A glazed cabin door turns about a drive near its lower corner, with up to 350 Nm. The drive's flange is 60 mm across and has eight M6 threads, 15 mm deep, on a 46 mm circle. On it lies the door's hub, whose floor is 8 mm thick and sits in a bore of 108 mm.

Design the outer piece that clamps this floor to the flange and covers the hole in the acrylic pane. Measured outward from the floor's outer face, the pane lies between 34 and 38 mm, and its hole is 104 mm across. The pane must be free to slide as it warms but must not lift off. It is seen from outside and stands in the weather. Make 48 a year.

Clamping and covering happen 38 mm apart, so the cap is a stem with a wide head. The stem is 60 mm across, like the drive's flange, so the hub's floor is squeezed between two equal faces. It is 38.3 mm long, which leaves 0.3 mm over the pane: the pane can slide but can't lift. The head is 150 mm across and 5.8 mm thick, and laps the pane by 23 mm all round.

Eight 6.6 mm holes run right through. M6 x 65 screws pass 44.1 mm of cap and 8 mm of floor, and reach 12.9 mm into the threads. If friction failed, each would take 350 / (0.023 x 8) = 1.9 kN. The cap is turned from 6061-T6 bar and painted black. The stem is left solid, which costs some weight but keeps the clamp stiff.

The model, in build123d:

```python
"""Door cap."""

import math
from collections import namedtuple
from build123d import *

Drilled = namedtuple("Drilled", "at along d depth kind")  # kind: "plain", "ream", "tap", "blind", "blind ream" or "blind tap"
LEAD_IN = 0.5
PITCH = {3: 0.5, 4: 0.7, 5: 0.8, 6: 1, 8: 1.25, 10: 1.5, 12: 1.75, 16: 2}
CLEAR = {3: 3.4, 4: 4.5, 5: 5.5, 6: 6.6, 8: 9, 10: 11, 12: 13.5}
WINDOW_X = 645
JAMB = 1.5
DOOR_GAP = 3
DOOR_TUBE = (20, 50, 1.2)
PANE = 4
PANE_TAPE = (10, 3)  # soft, so that the pane grows without bowing the door
PANE_PLAY = 0.3
DOOR_BOSS = 150
DOOR_HUB_FLOOR = 8
DOOR_HUB_AT = 11
DOOR_FLANGE = 60
DOOR_CIRCLE = 46
DOOR_SCREWS = 8


def sin(degrees):
    return math.sin(math.radians(degrees))


def cos(degrees):
    return math.cos(math.radians(degrees))


def upward(face):
    return face if face.normal_at().Z > 0 else -face


def polygon(points):
    return upward(Face(Wire.make_polygon(points)))


def bolt_circle(count, circle, z, d, depth, kind="plain", start=0, way=-1):
    angles = [start + k * 360 / count for k in range(count)]
    return [Drilled((circle / 2 * cos(a), circle / 2 * sin(a), z), (0, 0, way), d, depth, kind) for a in angles]


def drill(holes):
    """Takes the holes out of the part being built. A blind thread has its tap drill three pitches deeper."""
    for hole in holes:
        mouth = Plane(Vector(hole.at) - Vector(hole.along), z_dir=hole.along)
        add(Solid.make_cylinder(hole.d / 2, hole.depth + 1 + 1.5 * (hole.kind == "blind ream"), mouth), mode=Mode.SUBTRACT)
        if hole.kind == "blind tap":
            add(Solid.make_cylinder(round(hole.d - PITCH[hole.d], 1) / 2, hole.depth + 1 + 3 * PITCH[hole.d], mouth), mode=Mode.SUBTRACT)


def contour(steps, z, sign):
    """(radius, z) along steps of (diameter, length), with a lead-in on each edge; sign is 1 outside and -1 in a bore."""
    points = []
    for k, (d, length) in enumerate(steps):
        before, after = (min(LEAD_IN, max(sign * (d - steps[i][0]) / 2, 0)) if 0 <= i < len(steps) else LEAD_IN for i in (k - 1, k + 1))
        points += [(d / 2 - sign * before, z), (d / 2, z + before), (d / 2, z + length - after), (d / 2 - sign * after, z + length)]
        z += length
    return [p for k, p in enumerate(points) if k == 0 or p != points[k - 1]]


def turn(outside, inside=(), z=0.0):
    """Adds the body of revolution with these steps to the part being built."""
    outer = contour(outside, z, 1)
    inner = contour(inside, z, -1) if inside else [(0, z), (0, outer[-1][1])]
    revolve(Plane.XZ * polygon(outer + inner[::-1]), Axis.Z)


DOOR_X = WINDOW_X + JAMB + DOOR_GAP
DOOR_FACE = DOOR_X + DOOR_TUBE[1]
DOOR_HUB_FACE = DOOR_X + DOOR_HUB_AT + DOOR_HUB_FLOOR
GLAZED = PANE_TAPE[1] + PANE + PANE_PLAY
CAP_STEM, CAP_DISC = DOOR_FACE + GLAZED - DOOR_HUB_FACE, 5.8
DOOR_CAP = [(DOOR_FLANGE, CAP_STEM), (DOOR_BOSS, CAP_DISC)], [], 0
DOOR_CAP_HOLES = bolt_circle(DOOR_SCREWS, DOOR_CIRCLE, CAP_STEM + CAP_DISC, CLEAR[6], CAP_STEM + CAP_DISC, start=45)

with BuildPart() as part:
    turn(*DOOR_CAP)
    drill(DOOR_CAP_HOLES)

result = part.part
```
